- Job: close the underside of a robot's cast base. Cables lie in a loop on it and slide as the robot turns.
- Datum: the turning axis and the floor; y runs to the rear.
- Opening to close: a 516 mm circle, joined by a tunnel 168 mm wide that ends at y = 384.
- Recess round it: 562 mm circle with a tongue 214 mm wide, open at the base's rear face (y = 400). Its seat lies 7 mm above the floor.
- The seat has eight M5 threads: six on a 536 mm circle, starting on the x axis, and two at x = ±95, y = 308.
- Nothing may touch the floor, screw heads included.
- Load: under 5 kg of cable. Oil mist and dust outside.
- 120 a year.

This is a flat lid with little load, so it is laser cut from 3 mm S235 sheet and painted, with no bends.

The outline follows the opening: a 556 mm disc with a tongue 208 mm wide that ends at y = 396. That overlaps the seat by 20 mm round the disc and along the tunnel, and by 12 mm at its end. It leaves 3 mm of play in the recess, so a rough cast edge doesn't matter.

Thickness is limited by the 7 mm under the seat. A button-head M5 is 2.75 mm high, so with 3 mm of sheet its head stays 1.25 mm off the floor.

The eight holes are 5.5 mm. Where the tongue meets the disc the corners have a 20 mm radius, and the tongue's outer corners 8 mm.

The model, in CadQuery:

```python
"""Bottom cover, as it lies in the base; z = 0 is its underside, 4 mm above the floor."""

import math
import cadquery as cq

CLEAR = {3: 3.4, 4: 4.5, 5: 5.5, 6: 6.6, 8: 9, 10: 11, 12: 13.5, 16: 17.5, 20: 22}

BOX_REAR = 400
BOTTOM_COVER = (556, 104, BOX_REAR - 4)
BOTTOM_THICK = 3

d, half, end = BOTTOM_COVER
junction = math.sqrt((d / 2) ** 2 - half**2)

tongue = (
    cq.Workplane("XY")
    .box(2 * half, end, BOTTOM_THICK, centered=(True, False, False))
    .edges("|Z and >Y")
    .fillet(8)
)

part = (
    cq.Workplane("XY")
    .circle(d / 2)
    .extrude(BOTTOM_THICK)
    .union(tongue)
    .edges("|Z")
    .filter(lambda e: abs(e.Center().y - junction) < 0.01)
    .fillet(20)
)

# screw holes
top = cq.Workplane("XY", origin=(0, 0, BOTTOM_THICK))
screw_holes = (
    top.polarArray(536 / 2, 0, 360, 6)
    .circle(CLEAR[5] / 2)
    .extrude(-BOTTOM_THICK)
    .pushPoints([(x, 308) for x in (-95, 95)])
    .circle(CLEAR[5] / 2)
    .extrude(-BOTTOM_THICK)
)

result = part.cut(screw_holes)
```
